- Job: holds the root of one arm of a spraying drone between the frame's two plates.
- Datum: x runs out along the arm from the drone's centre; z is measured from the arm's axis. All in mm.
- Arm: a tube of 38 outside diameter, starting at x = 97 and laid in from above.
- Cap: closes over the tube from z = 0.25 up, with feet 8 thick out to y = ±28. Four M4 × 16 screws pass them at x = 100 and 137, y = ±24.5.
- Plates: 2.5 thick, inner faces at z = ±23. Each has 3.4 holes at x = 104 and 130 and 3.1 holes at x = 117, all at y = ±31.5.
- An M3 stud rises through the lower plate at x = 95.4 to z = −17.5. The tube is pushed up to it.
- Room: x = 85 to 145, y = ±37.
- Load: 150 N upward at x = 825.
- Outdoors, with crop chemicals. 1,800 a year.

The saddle must turn a bending moment of 150 N × 708 mm = 106 N m into forces in the two plates. Every feature but the holes runs along the arm, so I saw it from a 6061-T6 extrusion, 50 mm long, then drill, tap and ream it in a jig and anodise it. The seat needs one cut more: the tube has only 0.1 mm of play in it, and an extruded opening this wide can be 0.3 mm out. So the die leaves 0.5 mm of stock in the trough, and I mill the seat and its lead-in to size before the holes.

The section is a trough, 38.1 mm across for the tube, between two webs. The webs are only 2.5 mm thick. At each plate they widen to pads 6 mm wide and 11 mm high, which hold an 8 mm deep M3 thread with its drill run-out.

Screws in 3.4 holes would slip under the moment, so a 3 mm dowel is pressed into each pad. The plates are 48.5 mm apart at mid-thickness, so each takes 2.2 kN, or 1.1 kN a dowel: 155 MPa in shear.

Wings 6.75 mm thick take the cap's M4 threads. They stop 0.25 mm under the axis, so the cap closes on the tube and not on the saddle.

CAD program (CadQuery, mm):

```python
"""Root saddle."""

import math
import cadquery as cq

TUBE_D = 38
TUBE_SEAT = TUBE_D + 0.1
INNER_TUBE = (97, 423)          # from, to
PITCH = {3: 0.5, 4: 0.7, 5: 0.8, 6: 1.0, 8: 1.25}
LEAD_IN = 0.5
PLATE_T = 2.5
FRAME_H = 23                    # half the height between the plates
SADDLE_X, SADDLE_L, SADDLE_W, SADDLE_POST, SADDLE_WING, SADDLE_THREAD = 92, 50, 69, 6, 7, 8
SADDLE_WEB, SADDLE_PAD = 2.5, 11
SADDLE_SCREWS = [(x, y) for x in (104, 130) for y in (-31.5, 31.5)]
SADDLE_PINS = [(117, y) for y in (-31.5, 31.5)]     # they pass the arm's moment to the plates in shear
DOWEL_D = 3
DOWEL_L = 8
DOWEL_PRESS = 0.02
DOWEL_DEPTH = DOWEL_L - PLATE_T
CLAMP_SCREWS = [(x, y) for x in (100, 137) for y in (-24.5, 24.5)]
CLAMP_GAP = 0.25
STOP_R = INNER_TUBE[0] - 1.6    # the stud that the tube is pushed up to


def tan(angle):
    return math.tan(math.radians(angle))


def level(z):
    return cq.Workplane("XY", origin=(0, 0, z))


def across(x):
    return cq.Workplane("YZ", origin=(x, 0, 0))


def mirrored(points):
    """The whole of an outline that is given for x >= 0."""
    return [*points, *((-x, y) for x, y in points[::-1] if x)]


def turned(points):
    """A solid of revolution about Z, from its (radius, z) outline."""
    return cq.Workplane("XZ").polyline(points).close().revolve(360, (0, 0, 0), (0, 1, 0)).val()


def tapped(plane, points, d, depth):
    """Blind threads that go in against the plane's normal, with the tap drill's run-out and point."""
    core, end = (d - PITCH[d]) / 2, depth + 3 * PITCH[d]
    hole = turned([(0, 0), (d / 2, 0), (d / 2, -depth), (core, -depth), (core, -end), (0, -end - core / tan(70))])
    return plane.pushPoints(points).eachpoint(lambda loc: hole.moved(loc), True)


def dowel_holes(plane, points):
    """Reamed for a press fit, against the plane's normal; the pin stops on the drill's point."""
    radius = (DOWEL_D - DOWEL_PRESS) / 2
    hole = turned([(0, 0), (radius, 0), (radius, -DOWEL_DEPTH), (0, -DOWEL_DEPTH - radius / tan(70))])
    return plane.pushPoints(points).eachpoint(lambda loc: hole.moved(loc), True)


# A trough between two webs, which have a pad at each plate.
side, post = SADDLE_W / 2, SADDLE_W / 2 - SADDLE_POST
web, pad = post + SADDLE_WEB, FRAME_H - SADDLE_PAD
saddle = (
    across(SADDLE_X)
    .polyline(mirrored([(5, -FRAME_H), (13.5, -17.2), (20.8, -SADDLE_WING), (post, -SADDLE_WING), (post, -FRAME_H), (side, -FRAME_H), (side, -pad), (web, 3 - pad),
                        (web, pad - 3), (side, pad), (side, FRAME_H), (post, FRAME_H), (post, -CLAMP_GAP)]))
    .close()
    .extrude(SADDLE_L)
    .edges("|X")
    .filter(lambda e: abs(e.Center().z + SADDLE_WING) < 0.01)
    .fillet(1.5)
)

# The tube's seat in the two halves of its clamp, with a lead-in on the lips.
lead_in = (
    across(SADDLE_X)
    .polyline(mirrored([(TUBE_SEAT / 2 - 0.2, -2), (TUBE_SEAT / 2 + LEAD_IN, 0), (TUBE_SEAT / 2 - 0.2, 2)]))
    .close()
    .extrude(SADDLE_L)
)
saddle = saddle.cut(across(SADDLE_X).circle(TUBE_SEAT / 2).extrude(SADDLE_L)).cut(lead_in)

for face in (level(FRAME_H), cq.Workplane(cq.Plane((0, 0, -FRAME_H), (1, 0, 0), (0, 0, -1)))):
    saddle = saddle.cut(tapped(face, SADDLE_SCREWS, 3, SADDLE_THREAD))
    saddle = saddle.cut(dowel_holes(face, SADDLE_PINS))

saddle = saddle.cut(level(0).pushPoints(CLAMP_SCREWS).circle(4 / 2).extrude(-SADDLE_WING - 3))
saddle = saddle.cut(level(-FRAME_H).center(STOP_R, 0).circle(3 / 2).extrude(5))

result = saddle
```
